The top half of a small four-rotor camera aircraft's body closes onto a lower half at z = 0, with the nose toward -y and the origin at the body's centre. Rotor shafts stand at x, y = ±123 on arms at 51 degrees from x. Each has a bearing tube 8.8 mm across and a 16 mm motor 15.6 mm inboard, both rising through this part, and lifts with up to 2.1 N. A cap sits over each drive at z = 6, with screws 13 mm from the shaft at ±65 degrees from the arm. The canopy's rim lies at z = 12.5; its four 4.2 mm bosses end at z = 9.5, at (±20, -53) and (±27, 54). Under it lies a 22 mm square compass module, centred at y = -37, whose plug at (-7, 30) is reached after closing. The lower half's 2 x 6 mm screws reach up to z = 4. They stand at (±46, 0), at 18.4 mm to either side of each shaft, square to the arm, and at 51 mm inboard of each shaft, 7 mm to either side of the arm's line. Four longer ones pass through this part into the canopy's bosses. A clear headlight lens shows through two eyes in the nose. A camera board 26 mm wide stands at y = -46 with its top edge at z = 0. The battery door's upper pin, 2.6 mm across, turns at (21.2, 70) and ends at z = 3. We need 50,000 a year, for dry outdoor use.

The part is wide, thin and full of bosses, so I mould it in ABS with 1.1 mm walls. The melt enters through a 4 mm post in the middle of the deck, hidden by the canopy, and a thickened disc under it leads the flow outward.

Each pod top has a 29 mm opening that runs on over the motor, with two tabs left for the cap's bosses. Screws come from below into 4.2 mm bosses with 1.6 mm pilots. Cones 0.7 mm high on the bosses draw the halves into line, and webs tie the outer bosses to the walls. The canopy's bosses stand in conical sockets in the deck.

A window 42 x 33 mm at the rear gives access to the plug and lets air through. A rib 16 mm long stops the compass module and squares it to the nose. One or two pips on each pod mark the rotor's hand.

CAD program (build123d, mm):

```python
"""Upper shell. Heights count from the floor on which the aircraft stands: the brief's z = 0 is SEAM, at 110."""

import math
from functools import cache
from build123d import *

ROTOR_XY = 123
ARM_ANGLE = 51
CORNERS = {"front left": (1, -1), "rear left": (1, 1), "rear right": (-1, 1), "front right": (-1, -1)}
BELLY = 86
POD_BOTTOM = 98.5
SEAM = 110
POD_TOP = 116
DECK = 122.5
WALL = 1.1
DRAFT = 0.6
PILOT_D = 1.6
CLEAR_D = 2.2
BOSS_D = 4.2
COLUMN_D = 6.4
SPIGOT = 0.7
SPIGOT_CONE = 30
WING_ROWS = [(0, 6, 54, 121.6, 121.6, 87.5, 87.5), (15, 8, 59, 121.6, 121.5, 87.5, 88), (30, 15, 69, 121.6, 120.9, 87.5, 89.3),
             (45, 30, 79, 121.3, 119.6, 88.2, 92.5), (60, 49, 88.5, 120.1, 118.1, 91, 95.8), (75, 66.5, 98.5, 118.3, 116.7, 95.3, 97.9),
             (90, 81.5, 110.5, 116.6, 115.6, 97.8, 98.9), (105, 94, 122.5, 115.4, 115.1, 99, 99.2), (120, 106.5, 134.5, 115, 115, 99.2, 99.2)]
HULL_PLAN = [(0.24, -0.968), (0.46, -0.895), (0.67, -0.77), (0.81, -0.58), (0.945, -0.22), (1, 0.2), (0.94, 0.62)]  # shares of half width and nose length
HULL_HALF, NOSE, TAIL, TAIL_SHARE = 40.7, 71.6, 68, 0.66
BROW_Y, BROW_SLOPE = -52, 8  # ahead of here the canopy's rim dips toward the nose
FIN_ROWS = [(-100, 12.5, 11.5, 118, 119.8), (-86, 10.5, 2.4, 117.5, 126), (-72, 5.5, 2.5, 116.3, 119.5), (-56, 7.2, 2.4, 115, 120.6), (-38, 4, 2.3, 114, 115)]  # x, half widths and heights of base and ridge
POD_R, POD_EDGE, POD_TAPER = 22.5, 2.2, 2
LOBE_HALF, LOBE_END, LOBE_CORNER = 10.3, 31, 5
EYE = [(9, 116.3), (14, 114.9), (20, 114.2), (26, 114.9), (28.3, 117), (26, 119), (20, 118.4), (14, 117.3)]
WAIST_VENTS, WAIST_VENT_D, WAIST_VENT_Z = (-4.5, 0, 4.5), 2.6, 113.4
CANOPY_SCREWS, WAIST_SCREW = [(20, -53), (27, 54)], (46, 0)
HULL_SCREWS = [*CANOPY_SCREWS, WAIST_SCREW]
POD_SCREW_Y = 18.4
ARM_SCREW = (-51, 7)
RIB_T = 0.9
UPPER_RIB_X = -108
DECK_WINDOW_W, DECK_WINDOWS = 42, [(-21.5, 4.5), (43, 16.5)]  # y and half length
POD_OPENING_D = 29
PIP_D = 1.4
PIP_H = 0.3
PIP_PITCH = 2.4
POD_PIP_R = 18.7
POD_PIP_ANGLE = 125
CANOPY_FOOT = 119.5
MOTOR_D = 16
CAP_LOBE_END = 28.8
CAP_SCREW_R = 13
CAP_SCREW_ANGLE = 65
DOOR_PLAY = 0.2
HINGE_X = 21.2
HINGE_Y = 70
PIN_D = 2.6
LUG_D = 5.2
LUG_HS = (5, 3)
CAMERA_Y, CAMERA_W, CAMERA_H, CAMERA_BOTTOM = -46, 26, 17, 93
GPS_SIZE, GPS_Y, GPS_STOP = 22, -37, (16, 1.5)  # the compass module, well forward of the body's middle, away from the motors' current; length and height of its stop
POST_D = 4
COS, SIN = math.cos(math.radians(ARM_ANGLE)), math.sin(math.radians(ARM_ANGLE))
PODS = [Pos(sx * ROTOR_XY, sy * ROTOR_XY) * Rot(0, 0, math.degrees(math.atan2(sy * SIN, sx * COS))) for sx, sy in CORNERS.values()]
SIDE = PODS[:2]  # the shells are built on this side and mirrored
CUT = Mode.SUBTRACT


def tan(degrees):
    return math.tan(math.radians(degrees))


def polar(r, degrees):
    return r * math.cos(math.radians(degrees)), r * math.sin(math.radians(degrees))


def across(x, y):
    """A point on either side of an arm."""
    return [(x, y), (x, -y)]


def on_pods(points, pods=PODS):
    return [pod * Pos(x, y) for pod in pods for x, y in points]


def copies(places, *shapes):
    return [(place if isinstance(place, Location) else Pos(*place)) * shape for place in places for shape in shapes]


def peg(d, z0, z1, draft=DRAFT):
    """A round boss or core pin, d across at z0, that narrows toward z1."""
    h, plane = abs(z1 - z0), Plane((0, 0, z0), x_dir=(1, 0, 0), z_dir=(0, 0, z1 - z0))
    return Solid.make_cone(d / 2, d / 2 - h * tan(draft), h, plane) if draft else Solid.make_cylinder(d / 2, h, plane)


def pilot(mouth, end):
    """The blind hole of a tapping screw."""
    return peg(PILOT_D + abs(end - mouth) * tan(DRAFT), mouth, end)


def spigot(face, way, play=0):
    """The cone on a boss that draws two mouldings into line; with play, its socket."""
    return peg(BOSS_D + play, face, face + way * SPIGOT, SPIGOT_CONE)


def pips(count, r, z0, z1):
    """The mark of a rotor's hand, on +x."""
    return copies([(r, (k - (count - 1) / 2) * PIP_PITCH) for k in range(count)], peg(PIP_D, z0, z1, 20))


def tablet(x0, x1, half, corner, z0, z1, draft=DRAFT):
    """A rib or pocket along x with round corners; it has these sizes at z0, and narrows toward z1."""
    if draft < 0:
        e = abs(z1 - z0) * tan(-draft)
        return tablet(x0 - e, x1 + e, half + e, corner and corner + e, z1, z0, -draft)
    with BuildPart() as piece:
        with BuildSketch(Plane((0, 0, z0), x_dir=(1, 0, 0), z_dir=(0, 0, z1 - z0))):
            with Locations(((x0 + x1) / 2, 0)):
                RectangleRounded(x1 - x0, 2 * half, corner) if corner else Rectangle(x1 - x0, 2 * half)
        extrude(amount=abs(z1 - z0), taper=draft)
    return piece.solid()


def slab(x0, x1, y0, y1, z0, z1, draft=DRAFT):
    """The same with square corners."""
    return Pos(0, (y0 + y1) / 2) * tablet(x0, x1, (y1 - y0) / 2, 0, z0, z1, draft)


def mirrored(half):
    return half + [(-x, y) for x, y in half[::-1] if x]


def upper_flank(top, inset):
    """Skirt, ledge and round shoulder of an arm, as (distance in from the seam, height)."""
    h = top - SEAM
    knee = (0.06 * h + inset, SEAM + h / 2 - 0.5 * inset)
    lines = [(inset - 0.12, SEAM - 1), knee] + ([] if inset else [(knee[0] + 0.3, knee[1] + 0.1)])
    return lines, (0.2 * h + 0.3 + 0.7 * inset, top - 0.15 * h - 0.8 * inset), (0.5 * h + 0.3 + 0.2 * inset, top - inset)


def lower_flank(keel, inset):
    """Sloping side and round bilge of an arm."""
    h = SEAM - keel
    lines = [(inset - 0.17, SEAM + 1), (0.17 * (h - 2) + 0.95 * inset, keel + 2 + 0.4 * inset)]
    return lines, (0.17 * h + 0.35 + 0.65 * inset, keel + 0.6 + 0.8 * inset), (0.17 * h + 1.8 + 0.2 * inset, keel + inset)


WING = [(-row[0], *row[1:]) for row in WING_ROWS[:0:-1]] + WING_ROWS


def on_flank(k, column, profile):
    """Places (distance in from the seam, height) in row k of a wing, on its inner (1) or outer (2) flank."""
    row, before, after = WING[k], WING[max(k - 1, 0)], WING[min(k + 1, len(WING) - 1)]
    skew = (3 - 2 * column) * math.hypot(1, (after[column] - before[column]) / (after[0] - before[0]))
    return [Vector(row[column] + skew * d, row[0], z) for d, z in profile]


def wing(upper, inset):
    sections = []
    for k, row in enumerate(WING):
        edges, ends = [], []
        for column in (1, 2):
            lines, middle, brow = upper_flank(row[column + 2], inset) if upper else lower_flank(row[column + 4], inset)
            *lines, middle, brow = on_flank(k, column, (*lines, middle, brow))
            edges += [*(Edge.make_line(a, b) for a, b in zip(lines, lines[1:])), Edge.make_three_point_arc(lines[-1], middle, brow)]
            ends.append((lines[0], brow))
        sections.append(Wire(edges + [Edge.make_line(a, b) for a, b in zip(*ends)]))
    return Solid.make_loft(sections)


def hull(levels):
    """Egg-shaped outlines (height, nose, half width, tail), joined by straight walls."""
    rings = []
    for z, nose, half, tail in levels:
        points = mirrored([(TAIL_SHARE * half, tail), *((half * a, nose * b) for a, b in HULL_PLAN[::-1]), (0, -nose)])
        points = [Vector(x, y, z) for x, y in points]
        rings.append(Wire([Edge.make_spline(points), Edge.make_line(points[-1], points[0])]))
    return Solid.make_loft(rings, ruled=True)


def under_rim(drop=0):
    """All that lies below the canopy's rim."""
    z = DECK - drop
    side = [(100, 0), (100, z), (BROW_Y, z), (-100, z - (100 + BROW_Y) * tan(BROW_SLOPE)), (-100, 0)]
    return Solid.extrude(Face(Wire.make_polygon([(-80, y, z) for y, z in side])), (160, 0, 0))


def upper_hull(inset):
    return hull([(z, NOSE - e, HULL_HALF - e, TAIL - e) for z in (SEAM - 2, DECK + 1) for e in [inset + (z - SEAM) * tan(1.5)]])


def arm_fin(inset):
    rings = []
    for x, base, ridge, z0, z1 in FIN_ROWS:
        base, ridge, z0, z1 = base - 1.3 * inset, ridge - 0.7 * inset, z0 - 1.6 * inset, z1 - 1.2 * inset
        rings.append(Wire.make_polygon([(x, -base, z0), (x, base, z0), (x, ridge, z1), (x, -ridge, z1)]))
    return Solid.make_loft(rings, ruled=True)


def pod(upper, inset):
    """The drum of a pod, and its lobe round the motor."""
    start = SEAM + (-1.5 if upper else 1.5)
    end = POD_TOP - inset if upper else POD_BOTTOM + inset
    grow = 1.5 * tan(POD_TAPER) - inset
    with BuildPart() as drum:
        add(peg(2 * (POD_R + grow), start, end, POD_TAPER))
        fillet(drum.edges().filter_by(GeomType.CIRCLE).sort_by(Axis.Z)[-1 if upper else 0], (POD_EDGE if upper else 1.4) - inset)
    return drum.solid(), tablet(-LOBE_END - grow, 0, LOBE_HALF + grow, LOBE_CORNER + grow, start, end, POD_TAPER)


@cache
def upper_body(inset=0):
    """The hull with the arms of the side +x."""
    drum, lobe = pod(True, inset)
    with BuildPart() as body:
        add(upper_hull(inset))
        add(under_rim(inset), mode=Mode.INTERSECT)
        add(wing(True, inset))
        add(copies(SIDE, drum, arm_fin(inset)))
        add(copies(SIDE, lobe))
    return body.part


def eye_tool(play=0):
    """The outline of one eye, straight through the nose along y."""
    points = []
    for before, (x, z), after in zip(EYE[-1:] + EYE, EYE, EYE[1:] + EYE):
        along = (Vector(after) - Vector(before)).normalized()
        points.append(Vector(x - play * along.Y, -50, z + play * along.X))
    return Solid.extrude(Face(Wire([Edge.make_spline(points, periodic=True)])), (0, -30, 0))


def waist_vents():
    return [Solid.make_cylinder(WAIST_VENT_D / 2, 8, Plane((51, y, WAIST_VENT_Z), z_dir=(1, 0, 0))) for y in WAIST_VENTS]


def pod_opening():
    """Lets the bearing tube, the motor, its leads and its cooling air through the top of a pod; two tabs carry the cap's bosses."""
    z0, z1 = POD_TOP - WALL - 0.1, POD_TOP + 1
    tab = tablet(CAP_SCREW_R - COLUMN_D / 2, POD_R, COLUMN_D / 2, 3, z0 - 1, z1 + 1, 0)
    return peg(POD_OPENING_D, z0, z1, 0) + tablet(1.2 - CAP_LOBE_END, 0, MOTOR_D / 2 + 0.7, 4, z0, z1, 0) - [Rot(0, 0, side * CAP_SCREW_ANGLE) * tab for side in (1, -1)]


def door_lug(face, end):
    """An eye on the tail for one of the door's pins."""
    lug = tablet(TAIL - WALL - HINGE_Y - LUG_D, LUG_D / 2, LUG_D / 2, LUG_D / 2 - 0.1, face, end) & slab(TAIL - WALL / 2 - HINGE_Y, LUG_D, -LUG_D, LUG_D, BELLY, DECK, 0)
    return Pos(HINGE_X, HINGE_Y) * Rot(0, 0, 90) * (lug - peg(PIN_D + DOOR_PLAY, BELLY, DECK, 0))


OUTER_COLUMNS = on_pods(across(0, POD_SCREW_Y) + across(*ARM_SCREW), SIDE)
COLUMNS = HULL_SCREWS + OUTER_COLUMNS
CAP_SCREWS = across(*polar(CAP_SCREW_R, CAP_SCREW_ANGLE))


def canopy_socket(grow=0):
    return peg(BOSS_D + 0.2 + grow, CANOPY_FOOT, DECK + 1, -5)


def eye_opening():
    """Ends just inside the wall."""
    return max((eye_tool() - upper_hull(WALL + 0.4)).solids(), key=lambda solid: solid.volume)


cap_bosses = on_pods(CAP_SCREWS, SIDE)
with BuildPart() as room:
    add(upper_body(WALL))
    # bosses
    add(copies(COLUMNS, peg(BOSS_D, SEAM - 3, DECK, -DRAFT)) + copies(cap_bosses, peg(BOSS_D, SEAM + 0.5, POD_TOP, -DRAFT))
        + copies(CANOPY_SCREWS, peg(COLUMN_D, CANOPY_FOOT - WALL, DECK, -5)), mode=CUT)
    # ribs across the arms, webs from the bosses to the wall, and a finger that holds the camera down
    rib = slab(-RIB_T / 2, RIB_T / 2, -24, 24, POD_TOP, DECK, -DRAFT)
    web = slab(-1, 1, -1.5, 1.5, SEAM + 0.3, DECK, -DRAFT)
    finger = slab(-RIB_T / 2, RIB_T / 2, -3, 3, CAMERA_BOTTOM + CAMERA_H + 0.25, DECK, -DRAFT)
    add(copies(on_pods([(UPPER_RIB_X, 0)], SIDE), rib) + copies(on_pods(across(ARM_SCREW[0], ARM_SCREW[1] + 2.5) + across(0, POD_SCREW_Y + 2.5), SIDE), web)
        + copies([(CAMERA_W / 2 - 4, CAMERA_Y)], finger), mode=CUT)
with BuildPart() as shell:
    add(upper_body())
    split(bisect_by=Plane.XY.offset(SEAM))
    add(room.part, mode=CUT)
    split(bisect_by=Plane.YZ)
    # spigots and sockets that locate the lower shell, the pod caps and the canopy, and their screw holes
    add(copies(COLUMNS, spigot(SEAM, -1)) + copies(cap_bosses, spigot(POD_TOP, 1)))
    add(copies([WAIST_SCREW], pilot(SEAM - 1, SEAM + 9.5)) + copies(OUTER_COLUMNS, pilot(SEAM - 1, SEAM + 4.7)) + copies(cap_bosses, pilot(POD_TOP + 1, SEAM + 1.3))
        + copies(CANOPY_SCREWS, canopy_socket() + peg(CLEAR_D, CANOPY_FOOT, SEAM - 1, -0.5)), mode=CUT)
    # openings for the drives, the eye and the vents in the waist
    add(copies(SIDE, pod_opening()) + [eye_opening(), *waist_vents()], mode=CUT)
    mirror(about=Plane.YZ)
    # the hand of each rotor, and the door's upper lug
    for k, place in enumerate(PODS):
        add(copies([place * Rot(0, 0, POD_PIP_ANGLE)], *pips(1 + k % 2, POD_PIP_R, POD_TOP, POD_TOP + PIP_H)))
    add(door_lug(SEAM, SEAM + LUG_HS[1]))
    # a rib that stops the compass module and squares it to the nose
    front = GPS_Y - GPS_SIZE / 2
    add(slab(-GPS_STOP[0] / 2, GPS_STOP[0] / 2, front - WALL, front, DECK - 0.5, DECK + GPS_STOP[1]))
    # the sprue's post, a flow leader under it, and windows for air and for reaching the plugs
    add([peg(POST_D, DECK - 0.5, FIN_ROWS[1][4]), Solid.make_cone(16, 2, 1, Plane((0, 0, DECK - WALL), z_dir=(0, 0, -1)))])
    for y, half in DECK_WINDOWS:
        add(Pos(0, y) * tablet(-DECK_WINDOW_W / 2, DECK_WINDOW_W / 2, half, 4, DECK - 2, DECK + 1, 0), mode=CUT)

result = shell.part
```
